Inside a toy robot's pelvis, one frame carries the shafts that both legs hang on. Origin at the middle of the hip shaft; x across, y back, z up, in mm. We need 100,000 a year.
- Hip shaft: 4 mm, along x, running free.
- Second shaft: 3 mm, parallel at y 11. It is the legs' stop, so it may have no play in the frame.
- A crank turns on the hip shaft on each side, with its inner face at x ±5.1.
- A rocker pivots about the y axis with its middle at y -10.5. It has a 5.7 bore, is 2.6 thick, and is kept on by a 2.3 screw with a 7 mm washer.
- The body shells offer 3.15 sockets at z 10.5, with mouths at y ±11.6, and clamp the frame with a 2.3 screw along y at z -11, between faces 4 apart.
- When both feet are pushed back, the rocker's pivot takes 100 N up or down.

Two crossing directions have to be held true to each other: shafts across, rocker fore and aft. One ABS moulding does it, parted through its middle plane, with a single slide for the two screw holes.

The hip hub is 8 mm across and ends at x ±4.95, just clear of the cranks, with a 4.1 bore. The rear hub is 6.5 across and 14 long, and its bore is 1 % under the shaft, which is pressed in. Both bores are plain over their middle 2.8 mm and widen outward so that the cores draw.

The rocker runs on a 5.6 stub against a 7 mm shoulder. Standing alone from the hub, that stub would be bent by 100 N at 6.5 mm, about 38 MPa, which is nearly all that ABS has. So the 2.4 web runs forward above and below the stub, to 0.5 short of the shoulder's face. The stub's free length is then 1.4 and its stress about 8 MPa.

3 mm pegs front and back and the 4 mm thick screw eye below fix it in the shells.

CAD program (CadQuery, mm):

```python
"""Hip frame. Carries both shafts and the rocker. The second shaft is pressed in it, so that the legs' stops have no play there.
x and y are the brief's, but z runs up from the floor: the middle of the hip shaft lies at z 142."""

import math
import cadquery as cq

DRAFT = 1.0
CORE_DRAFT = 0.6
GRIP = 2.8  # a seat or a pin that must fit is plain for this length, and drafted beyond
STRAIN = 0.01  # metal that is pressed in ABS is this share of its diameter tight
CLOSE = 0.1  # running play in the linkage that keeps the torso upright
BIG = dict(d=2.3, pilot=1.8)
LEAD_IN = 0.3  # at the mouth of each bore
SHAFT, HIP_SHAFT = 3.0, 4.0
HIP_Z = 142
LINK_Y = 11  # the second shaft, behind the hip shaft
HIP, HIP_LINK = (0, HIP_Z), (LINK_Y, HIP_Z)
CRANK_X = 6.3
CRANK_THICK = 2.4
ROCKER_Y, ROCKER_THICK, ROCKER_BOSS = -10.5, 2.6, 5.6
FRAME_PEG, FRAME_PEG_Z, FRAME_PEG_END, FRAME_EYE, FRAME_WEB = 3, 152.5, 15, 2, 2.4
PELVIS_SCREW = (0, 131)
SIDE = cq.Plane.named("YZ")
FRONT = cq.Plane.named("XZ")


def tight(d):
    return d * (1 - STRAIN)


def post(at, d, h0, h1):
    """A plain round post that runs from front to back."""
    return cq.Workplane(FRONT).workplane(offset=h0).center(*at).circle(d / 2).extrude(h1 - h0)


def peg(plane, at, d, h0, h1, draft=DRAFT):
    """A round post, d across at height h0, which narrows by the draft toward h1."""
    start, end = (plane.toWorldCoords((*at, h)) for h in (h0, h1))
    length = abs(h1 - h0)
    tip = d / 2 - length * math.tan(math.radians(draft))
    return cq.Workplane(obj=cq.Solid.makeCone(d / 2, tip, length, start, end - start))


def lead_in(plane, at, d, mouth, way):
    """The chamfer at the mouth of a hole that runs this way from it."""
    return peg(plane, at, d + 2 * LEAD_IN + 0.2, mouth - way * 0.1, mouth + way * (LEAD_IN + 0.15), 45)


half, rocker_back = FRAME_WEB / 2, -ROCKER_Y - ROCKER_THICK / 2 - 0.1
web = [
    (-FRAME_EYE + 0.3, PELVIS_SCREW[1] + 2),
    (FRAME_EYE - 0.3, PELVIS_SCREW[1] + 2),
    (FRAME_EYE - 0.3, HIP_Z - 6.3),
    (LINK_Y + 2, HIP_Z - 3),
    (LINK_Y + 0.5, FRAME_PEG_Z - 4),
    (LINK_Y + 0.5, FRAME_PEG_Z + 3),
    (-LINK_Y - 0.5, FRAME_PEG_Z + 3),
    (-LINK_Y - 0.5, FRAME_PEG_Z - 2.6),
    (0.5 - rocker_back, FRAME_PEG_Z - 2.6),
    (0.5 - rocker_back, HIP_Z - 5),
    (-FRAME_EYE + 0.3, HIP_Z - 6.3),
]
hubs = [
    (HIP, HIP_SHAFT + 4, CRANK_X - CRANK_THICK / 2 - 0.15, HIP_SHAFT + CLOSE),
    (HIP_LINK, 6.5, 7, tight(SHAFT)),
]

frame = cq.Workplane(SIDE).workplane(offset=-half).polyline(web).close().extrude(FRAME_WEB)
for at, d, end, _ in hubs:
    for k in (1, -1):
        frame = frame.union(peg(SIDE, at, d, 0, k * end))

frame = (
    frame
    .union(post(HIP, ROCKER_BOSS, 3, rocker_back + ROCKER_THICK + 0.25))
    .union(post(HIP, ROCKER_BOSS + 1.4, rocker_back - 1.2, rocker_back))
    .union(post(PELVIS_SCREW, 5.8, -FRAME_EYE, FRAME_EYE))
)
for k in (1, -1):
    frame = frame.union(post((0, FRAME_PEG_Z), FRAME_PEG, k * (LINK_Y - 2), k * FRAME_PEG_END))

for at, _, end, hole in hubs:
    frame = frame.cut(cq.Workplane(SIDE).workplane(offset=-GRIP / 2).center(*at).circle(hole / 2).extrude(GRIP))
    for k in (1, -1):
        frame = frame.cut(peg(SIDE, at, hole, k * GRIP / 2, k * 8, -CORE_DRAFT))
        frame = frame.cut(lead_in(SIDE, at, hole, k * end, -k))

reach = 14
frame = (
    frame
    .cut(peg(FRONT, HIP, BIG["pilot"] - 0.05, 4, reach, -CORE_DRAFT))
    .cut(peg(FRONT, PELVIS_SCREW, BIG["d"] + 0.2, -FRAME_EYE - 1, reach, -CORE_DRAFT))
)

result = frame
```
